- The cylinder of a rover's oil-filled shock absorber; it also carries the spring's adjusting collar.
- Datum: the open mouth.
- Piston: 9.85 mm diameter, sweeping from 6.2 to 47.2 mm. Below it are a 0.6 mm clip and a 3 mm rubber bumper, 8 mm across, which end the outward stroke.
- Rod: 3 mm, leaving at the far end through two 3 × 1.5 mm O-rings and a brass guide, 5.54 mm diameter and 2.8 mm long.
- A second 8 mm bumper meets the far end at 58.2 mm.
- Cap: M13 × 0.75 over the first 4.8 mm. The collar has the same thread, is 3 mm thick and starts at 5.2 mm; it needs 4 mm of adjustment.
- Bladder: rubber, hanging in the mouth. The cap clamps its 12 mm rim on the mouth's flat face, which seals the oil in.
- Spring: 13.6 mm inside diameter.
- Loads: 34 N at full compression, 22 N on the inner bumper with the wheel hanging, plus blows.
- 1,200 a year, for dusty use.

Piston, seals and rod need one axis, so the body is turned from 6061 bar and anodised.

The cylinder is reamed to 10 mm and 50.8 mm deep. Its last 0.6 mm stays at 9.8 mm, where the reamer doesn't reach; the piston stops 3.6 mm above the floor and never gets there. A 0.8 mm web with a 3.2 mm hole separates oil and seals.

The seal chamber is 5.5 mm across, which squeezes the 1.5 mm rings to 1.25 mm, or 17%. It leaves them 3.8 mm of length, and the guide presses in flush behind them.

Outside, the M13 × 0.75 thread runs 13 mm, enough for cap, collar and adjustment. Below it the tube is 11.8 mm, with a 0.9 mm wall, and clears the spring by 0.9 mm all round. The 9 mm nose keeps 1.75 mm of wall round the seals and gives the outer bumper a full face.

CAD program (build123d, mm):

```python
"""Shock body."""

from build123d import *

LEAD_IN = 0.3
BODY_THREAD_D = 13
BODY_THREAD_L = 13
BODY_D, BODY_L, NOSE_D, NOSE_L = 11.8, 58.2, 9, 6
BODY_BORE, BORE_L, BORE_END_D, BORE_END_L = 10, 50.8, 9.8, 0.6
ROD_CLEAR = 3.2
SEAL_BORE = 5.5
SEAL_ROOM = 3.8
GUIDE_L = 2.8


def section(points, plane=Plane.XZ):
    """A face through (radius, height) corners, to be revolved."""
    with BuildSketch(plane) as sketch:
        with BuildLine():
            Polyline(*points, close=True)
        make_face()
    return sketch.sketch


def shock_body_outside():
    """From the open end to the nose."""
    thread, tube, nose, step = BODY_THREAD_D / 2, BODY_D / 2, NOSE_D / 2, BODY_L - NOSE_L
    return [(tube + 0.1, 0), (thread, 0.5), (thread, BODY_THREAD_L - 0.6), (tube, BODY_THREAD_L), (tube, step - 0.5), (nose, step + 0.9), (nose, BODY_L - LEAD_IN), (nose - LEAD_IN, BODY_L)]


seal, floor = BODY_L - GUIDE_L - SEAL_ROOM, BORE_L - BORE_END_L
with BuildPart() as body:
    revolve(section([
        *shock_body_outside(), (SEAL_BORE / 2 + LEAD_IN, BODY_L), (SEAL_BORE / 2, BODY_L - LEAD_IN), (SEAL_BORE / 2, seal), (ROD_CLEAR / 2, seal),
        (ROD_CLEAR / 2, BORE_L), (BORE_END_D / 2, BORE_L), (BORE_END_D / 2, floor), (BODY_BORE / 2, floor), (BODY_BORE / 2, 0.2), (BODY_BORE / 2 + 0.2, 0)]), Axis.Z)

result = body.part
```
